This is the last part of a welding robot's wrist, the face to which customers bolt their tools.

Axial positions in mm from the bearing's front face, toward the tool:

- Tool face at 9: spigot 62 h7, 6 high; 4 H7 dowel hole at radius 38.
- Spigot's end at 15, on which the tool seats: eight M4 threads on a 56 circle, one of them in line with the dowel hole.
- Bearing behind: inner ring 55 bore, 15 thick, with eight 5.5 holes on a 65 circle, midway between the tool's threads. The ring ends at 82 across; outside that the standing outer ring begins, flush with it.
- A gear behind the bearing has M5 threads 6 deep on the same circle. Its bore is 45, and cables need that width all the way.
- Loads: 34 N m bending and 12 N m twist at peak.
- Close to the arc; tools are changed often. 800 a year.

All fits lie on one axis, so this is a turned part: thick-walled tube, then drilled, tapped and reamed from the tool's side. Next to the arc and under frequent tool changes, paint or plating would not last on the fits. Stainless 303 needs neither and cuts freely.

The disc is 88 mm across. Toward the bearing only a land of 80 mm touches, and it stands 1 mm proud, so the disc clears the fixed outer ring. A 54.97 mm spigot, 6 long, centres it in the inner ring. The 45 mm bore runs straight through.

Eight M5 × 25 screws clamp flange, ring and gear together: 4 mm under the head, 15 in the ring and 6 in the gear. Their heads sink into 9 mm pockets, 5 mm below the tool face. The pockets bite into the 62 mm spigot's rim, which still centres the tool on the eight lengths between them.

The part in OpenSCAD (millimetres):

```openscad
// Tool flange. The bearing's front face lies at z = -115, and the tool's side looks toward -z.

$fn = 192;

LEAD = 0.5;
SLIP = 0.03;
PITCH = 0.7;  // M4
CLEAR = 5.5;  // M5

RU_BORE = 55;
RU_W = 15;
RU_SPLIT = 82;
RU_INNER = 65;  // pitch circle of 8 screws
WRIST_FACE = -100;
J6_BORE = 45;
// tool face: 62 h7 spigot, 8 x M4 on 56, 4 H7 dowel
FLANGE_D = 88;
FLANGE_Z = -124;
FLANGE_SPIGOT = [62, 6];
TOOL_SPOTS = 56;
TOOL_DOWEL = [38, 0];

RU_FACE = WRIST_FACE - RU_W;
FLANGE_END = FLANGE_Z - FLANGE_SPIGOT[1];
TOP = RU_FACE + 6;

function tap_drill(m, pitch) = round((m - pitch) * 10) / 10;

module ring(pcd, n, start = 0) {
    for (k = [0 : n - 1])
        rotate([0, 0, start + 360 * k / n])
            translate([pcd / 2, 0, 0])
                children();
}

// A hole from the tool's side, open below its level
module drill(level, d, depth, over = 1) {
    translate([0, 0, level - over])
        cylinder(d = d, h = depth + over);
}

// The half section of the turned piece, with a chamfer on each free corner
module turned() {
    spigot = (FLANGE_SPIGOT[0] - SLIP) / 2;
    rim = FLANGE_D / 2;
    shoulder = (RU_SPLIT - 2) / 2;
    pilot = (RU_BORE - SLIP) / 2;
    bore = J6_BORE / 2;

    polygon([
        [spigot - LEAD, FLANGE_END],
        [spigot, FLANGE_END + LEAD],
        [spigot, FLANGE_Z],
        [rim - LEAD, FLANGE_Z],
        [rim, FLANGE_Z + LEAD],
        [rim, RU_FACE - 1 - LEAD],
        [rim - LEAD, RU_FACE - 1],
        [shoulder, RU_FACE - 1],
        [shoulder, RU_FACE - LEAD],
        [shoulder - LEAD, RU_FACE],
        [pilot, RU_FACE],
        [pilot, TOP - LEAD],
        [pilot - LEAD, TOP],
        [bore + LEAD, TOP],
        [bore, TOP - LEAD],
        [bore, FLANGE_END + LEAD],
        [bore + LEAD, FLANGE_END]
    ]);
}

difference() {
    rotate_extrude()
        turned();

    // heads and screws
    ring(RU_INNER, 8, 22.5) {
        union() {
            drill(FLANGE_END, 9, FLANGE_SPIGOT[1] + 5);
            drill(FLANGE_Z + 5, CLEAR, 4.5);
        }
    }

    // tool
    ring(TOOL_SPOTS, 8) {
        union() {
            drill(FLANGE_END, 4, 10);
            drill(FLANGE_END, tap_drill(4, PITCH), 10 + 3 * PITCH);
        }
    }

    // dowel
    translate(TOOL_DOWEL)
        drill(FLANGE_Z, 4, 5);
}
```
